Position switches outside an air cylinder need a magnet that travels with the piston. Design the piece that holds it.

The magnet is a bought neodymium ring, 28 mm outside, 20 mm inside, 3 mm thick. The piece goes on an 11.96 mm steel spigot between the piston's flat face, taken as zero, and the rod's 15.9 mm shoulder at 5 mm. These two squeeze it with 7 kN, which the brittle magnet must not feel. The steel should stay clear of the magnet's bore.

A rubber stop ring, 16 to 25 mm across, rests on the shoulder side and passes up to 603 N at the end of each stroke. The cylinder's bore is 32 mm. Yearly need: 2,000.

The clamp load must go round the magnet, so the piece is a hub with a flange. The hub is 19.8 mm in diameter and 3.2 mm long, 0.2 mm longer than the magnet is thick. The 7 kN therefore passes through the hub, and the magnet lies loose between piston and flange until it is glued.

The flange fills the remaining 1.8 mm. At 28 mm across it covers the magnet and gives the whole rubber ring a flat seat, with 2 mm a side to the bore.

I use 7075-T6. It is non-magnetic, so the hub holds the magnet's bore 4 mm off the steel spigot. The shoulder bears on roughly 60 mm², under 130 MPa.

It is turned from bar with hub, flange and 12 mm bore in one chucking, then anodised.

The model, in FreeCAD:

```python
"""Magnet carrier."""

import FreeCAD as App
import Part
from FreeCAD import Vector

EDGE = 0.3  # broken edges
PILOT_D = 12
MAGNET_D = 28
CARRIER_T, HUB_D, HUB_L = 5, 19.8, 3.2

hub = Part.makeCylinder(HUB_D / 2, HUB_L)
disc = Part.makeCylinder(MAGNET_D / 2, CARRIER_T - HUB_L, Vector(0, 0, HUB_L))
pilot = Part.makeCylinder(PILOT_D / 2, CARRIER_T + 2, Vector(0, 0, -1))
carrier = hub.fuse(disc).cut(pilot).removeSplitter()

end_edges = [
    e
    for e in carrier.Edges
    if isinstance(e.Curve, Part.Circle)
    and min(abs(e.Curve.Center.z), abs(e.Curve.Center.z - CARRIER_T)) < 1e-6
]
carrier = carrier.makeChamfer(EDGE, end_edges)

result = carrier
Part.show(result)
```
